A small robot's battery slides into its bay from the rear, and this part stops it from leaving through the open front when the robot falls, with a push of 20 N. Heights are from the bay's floor and depths from the bay's front face. The battery is 22 mm high, with a fully rounded front of 11 mm radius that stands 2 mm out of the bay. Above it, the 2 mm front wall has a notch 24 mm wide, from 24 to 33 mm up. Behind the notch is a block with its underside 34.5 mm up, reaching 13 mm back, with pilot holes for two 2.2 mm tapping screws, 12 mm apart and 8 mm back. A screwdriver reaches them only from below, through the floor. We need 20 a year.

The battery's front is round and the clip reaches it only from above, so it has to bear well down the curve. I make a wedge with a 45 degree face tangent to the curve, which reaches 4.4 mm down the battery's front. Without friction, a 20 N push forwards also lifts the clip with 20 N. The clip's top therefore bears straight up against the block, and the screws don't carry that lift.

A tongue at the top stands behind the front wall, 0.2 mm from it, and helps the screws against the forward push. That push acts 15.7 mm below the block, so it also tips the clip about the front edge of its top, 5.8 mm ahead of the screws; the lift acts 1 mm ahead of that edge and adds a little. The screws are pulled with (20 x 15.7 + 20 x 1) / 5.8 = 58 N, or 29 N each, which is little for a 2.2 mm tapping screw in ABS. The clip is 23.6 mm wide for the 24 mm notch and clears the battery's flat top by 0.5 mm. Two 5 mm wells let the screw heads and the driver up to a 3 mm seat.

It is printed solid in ABS, lying on its side, so the layers run along the wedge and the load doesn't pull them apart.

CAD program (build123d, mm):

```python
"""Battery clip. A solid wedge in the notch of the bay's front wall (the apron), over the battery's round front. It bears up against the chassis, and its tongue stands behind the apron.
The bay's floor is at z = 20.5 and its front face at y = -21; y runs to the rear.
It reaches 4.4 down the battery, and under a pull of 20 N the bay opens by 0.9."""

import math
from build123d import *

WALL = 2
BASE_FRONT = -21
FLOOR_Z = 18.5
APRON_Z = 44.5
NOTCH_W, NOTCH_H = 24, 9
BAY_Z = FLOOR_Z + WALL
DRIVER_HOLE = 5
PACK_H = 22
PACK_FRONT = -23
PACK_Z = BAY_Z + PACK_H / 2
CLIP_FRONT, CLIP_BACK, CLIP_LAND, CLIP_SLOPE, CLIP_GAP = -22, -8, 1, 45, 0.5  # the clip fills the notch
CLIP_TOP, CLIP_SEAT, CLIP_SCREWS, CLIP_SCREW_Y = 55, 3, 12, -13
CLIP_AT = [(x * CLIP_SCREWS / 2, CLIP_SCREW_Y) for x in (-1, 1)]
FIT = 0.2
TAP_CLEAR = 2.5
ON = (Align.CENTER, Align.CENTER, Align.MIN)
UNDER = (Align.CENTER, Align.CENTER, Align.MAX)

radius, notch_top, under = PACK_H / 2, APRON_Z + NOTCH_H - FIT, BAY_Z + PACK_H + CLIP_GAP
touch = Vector(PACK_FRONT + radius, PACK_Z) + Vector(0, radius).rotate(Axis.Z, CLIP_SLOPE)
slope, tongue = math.tan(math.radians(CLIP_SLOPE)), BASE_FRONT + WALL + FIT
tip = touch + Vector(1, slope) * (CLIP_FRONT + CLIP_LAND - touch.X)
heel = touch + Vector(1 / slope, 1) * (under - touch.Y)
with BuildPart() as clip:
    with BuildSketch(Plane.YZ) as section:
        Polygon((CLIP_FRONT, tip.Y), tip, heel, (CLIP_BACK, under), (CLIP_BACK, CLIP_TOP), (tongue, CLIP_TOP), (tongue, notch_top), (CLIP_FRONT, notch_top), align=None)
        chamfer(section.vertices().sort_by_distance((CLIP_BACK, under))[0], 1)
        fillet(section.vertices().sort_by_distance((CLIP_FRONT, notch_top))[0], 1)
    extrude(amount=NOTCH_W / 2 - FIT, both=True)
    with Locations((0, 0, CLIP_TOP - CLIP_SEAT)), Locations(CLIP_AT):
        Cylinder(TAP_CLEAR / 2, CLIP_SEAT, align=ON, mode=Mode.SUBTRACT)
        Cylinder(DRIVER_HOLE / 2, CLIP_TOP - CLIP_SEAT - tip.Y, align=UNDER, mode=Mode.SUBTRACT)

result = clip.part
```
